Please design the rear spar of a drone's left wing. It closes the wing ahead of the aileron, joins the upper and lower skins and holds the aileron's four hinges.

Everything is measured from the hinge line. The skins' inner faces are flat here: 11.0 mm above the line, rising 8.4 degrees forward, and 6.9 mm below it, falling 5.4 degrees forward. Hinge shanks of 4.9 mm diameter point forward on the line and end 19 mm ahead of it. They stand at -245, -70, 70 and 245 mm along it, outboard positive. The root rib's face is at -895 and the tip rib's at 316, both 5.5 degrees off square to the line. The aileron swings 20 degrees each way, with its nose 1 mm behind the line.

At 65 m/s and full throw the aileron pulls on its hinges with about 160 N in all. A foam core starts 19.5 mm ahead of the line, from -592 to 208 mm along it, and a 9 mm rib at its inboard end stops at the same distance. The core is in place before the hinges are glued. Quantity: 200 a year.

The skins keep the same distance from the hinge line all along the wing, so one constant section serves and the spar can be sawn from bevelled strip. Spruce suits it: light, straight-grained over 1.2 m, and easy to bond to skins and hinges.

The strip starts 1.5 mm ahead of the hinge line, clear of the aileron's nose, and is 18 mm wide. Its front face at 19.5 mm just covers the 19 mm shanks, so each hinge is glued over nearly its whole length. Top and bottom are bevelled to the skins with 0.1 mm for glue, which makes the spar about 18 mm high at the back and 22 mm at the front.

Four 5 mm holes go right through on the hinge line. Spare glue can escape only from the outermost; the foam core shuts the other three 0.5 mm beyond the shanks, and glue would be driven back towards the hinge pins. Before the hinges are glued, the 5 mm drill must be run on through these three holes to 30 mm ahead of the line, which leaves a pocket 10.5 mm deep in the foam. Shared evenly, 160 N is 40 N per hinge; over a bonded shank of 4.9 x 17.5 mm that is about 0.15 MPa. Both ends are cut 5.5 degrees off square to meet the ribs.

CAD program (build123d, mm):

```python
"""Left rear spar."""

from collections import namedtuple
from math import atan2, cos, degrees, hypot, sqrt
from build123d import *

CUT, KEEP = Mode.SUBTRACT, Mode.INTERSECT
FORE = (1, 0, 0)
BOND = 0.1
PLY_THIN = 6
PLY = 9
LENGTH = 2550
Panel = namedtuple("Panel", "root tip span cap upper lower skin")
WING = Panel((1737, 1215), (1646, 1333), 1220, 32, 0.085, 0.055, 1.5)
TAIL = Panel((554, 169), (410, 199), 475, 25, 0.055, 0.055, 1.0)
FIN = Panel((562, 183), (305, 101), 395, 25, 0.055, 0.055, 1.0)
WEDGE_FROM, WEDGE, EDGE = 0.7, 1.72, 0.8  # the section runs straight from 70% of the chord to a trailing edge 1.6 thick
REAR_SPAR = 18
SURFACE_CHORD = 80
SPAR_GAP = 1.5
AILERON_Y, AILERON, AILERON_HINGES = 900, (-280, 280), (-245, -70, 70, 245)
RUDDER_Y, RUDDER, RUDDER_HINGES = 62, (-34, 325), (22, 160, 295)
ELEVATOR_X, ELEVATOR, ELEVATOR_HINGES = 268, (19, 455), (55, 235, 415)
HINGE_D = 5


def rod(d, start, way, length, mode=Mode.ADD):
    add(Solid.make_cylinder(d / 2, length, Plane(start, z_dir=way)), mode=mode)


def block(xs, ys, zs, mode=Mode.ADD):
    with Locations(tuple(sum(v) / 2 for v in (xs, ys, zs))):
        Box(*(abs(b - a) for a, b in (xs, ys, zs)), mode=mode)


def outline(points, mode=Mode.ADD):
    turning = sum(a[0] * b[1] - a[1] * b[0] for a, b in zip(points, [*points[1:], points[0]]))
    Polygon(*(points if turning > 0 else points[::-1]), align=None, mode=mode)


def point(where, x=0, y=0, z=0):
    return (where * Pos(x, y, z)).position


def edges_at(panel, y):
    return tuple(a + (b - a) * y / panel.span for a, b in zip(panel.root, panel.tip))


def depth_at(panel, x, y, side):
    """From the chord plane to the outside of the upper (1) or lower (-1) skin."""
    lead, trail = edges_at(panel, y)
    s = min(max((lead - x) / (lead - trail), 0), WEDGE_FROM)
    return (slope(panel, side) * (x - trail) + EDGE) * sqrt(1 - (1 - s / WEDGE_FROM) ** 2)


def slope(panel, side):
    return WEDGE * (panel.upper if side > 0 else panel.lower)


def room_at(panel, x, y, side):
    return side * (depth_at(panel, x, y, side) - panel.skin * hypot(1, slope(panel, side)) - BOND)


def station(y):
    return Plane.XZ.offset(-y)


def hinge_line(panel, y):
    """On a hinge parallel to the trailing edge: Y along it, X forward."""
    sweep = atan2(panel.tip[1] - panel.root[1], panel.span)
    return Pos(edges_at(panel, y)[1] + SURFACE_CHORD / cos(sweep), y) * Rot(Z=-degrees(sweep))


HINGE = {WING: hinge_line(WING, AILERON_Y), FIN: hinge_line(FIN, RUDDER_Y), TAIL: Pos(ELEVATOR_X, 0)}
SURFACE = {WING: AILERON, FIN: RUDDER, TAIL: ELEVATOR}
HINGES = {WING: AILERON_HINGES, FIN: RUDDER_HINGES, TAIL: ELEVATOR_HINGES}


def rear_spar_section(panel, y):
    """Corners of the rear spar, in x ahead of the hinge and z, at y along the hinge."""
    spots = [(x, point(HINGE[panel], x, y)) for x in (SPAR_GAP, SPAR_GAP + REAR_SPAR)]
    return [(x, room_at(panel, p.X, p.Y, side)) for side in (-1, 1) for x, p in spots[::-side]]


panel = WING
start = PLY

ends = [(y, y) for y in (0, panel.span)] if panel is TAIL else [(y, SURFACE[panel][1]) for y in (-1000, 400)]
with BuildPart() as spar:
    for y, taken_at in ends:
        with BuildSketch(station(y)):
            outline(rear_spar_section(panel, taken_at))
    loft(ruled=True)
    with Locations(HINGE[panel].inverse()):
        block((0, LENGTH), (start, panel.span - PLY_THIN), (-50, 50), KEEP)
    for y in HINGES[panel]:
        rod(HINGE_D, (0, y, 0), FORE, 30, CUT)

result = spar.part
```
